Needed: the piston rod for the small hydraulic cylinder that drives a prosthetic ankle. Two a year.

Measure along the cylinder from its base pin. Fully out, the piston's front face stops against the gland at 88.8 mm, and the pin in the rod's eye must then be at 191.4 mm. The eye's end face is 23 mm short of its pin. Piston and eye both have M8 x 1 threads; the piston is 12 mm long and the eye is tapped 12.5 mm deep.

The rod slides 37.8 mm through a cast-iron gland with a 10 mm bore, a rubber O-ring and a wiper. Held oil can load it with 3.9 kN in push and 2.95 kN in pull. It works in clean mineral oil, but its outer end meets room dust.

The stops fix the length between shoulders: 191.4 - 23 - 88.8 = 79.6 mm. Each end carries an 11 mm stud, M8 x 1, short enough not to bottom in the eye or stand out of the piston.

I turn it from 42CrMo4 between centres, then have it induction hardened, ground and chromed, since dust under the wiper would soon score a soft rod. It is ground to 9.95 mm and measures 9.97 with its chrome, a close sliding fit in the gland.

Strength is ample. The thread relief, 6.5 mm across, sees 2,950 / 33 = 89 MPa in pull. In push, even a plain rod as long as the whole 191 mm between pins would buckle only at about 27 kN.

A slim taper at each shoulder leads the seals on. The centre holes stay in the studs for grinding.

The part in FreeCAD (millimetres):

```python
"""Ankle rod.

z = 0 is the shoulder against the piston's front face, 88.8 mm from the base pin when fully out; z runs toward the eye.
"""

import math
import FreeCAD as App
import Part
from FreeCAD import Vector

ROD_D = 9.95
RELIEF_L = 2
STUD_D, STUD_L, STUD_RELIEF_D, CENTRE_L = 8, 11, 6.5, 2  # M8 x 1
ANKLE_ROD_L = 79.6


def polygon(points):
    corners = [Vector(r, 0, z) for r, z in points]
    return Part.Face(Part.makePolygon(corners + corners[:1]))


def turn(points):
    """Revolves a half section, given as (radius, z), about z."""
    return polygon(points).revolve(Vector(0, 0, 0), Vector(0, 0, 1), 360)


STUD = [(ROD_D / 2, -1), (ROD_D / 2 - 0.3, 0), (STUD_RELIEF_D / 2, 0), (STUD_RELIEF_D / 2, RELIEF_L), (STUD_D / 2, RELIEF_L), (STUD_D / 2, STUD_L - 0.7), (STUD_D / 2 - 0.7, STUD_L),
        (CENTRE_L * math.tan(math.radians(30)), STUD_L), (0, STUD_L - CENTRE_L)]
length = ANKLE_ROD_L

result = turn([*[(r, -t) for r, t in STUD[::-1]], *[(r, length + t) for r, t in STUD]])
Part.show(result)
```
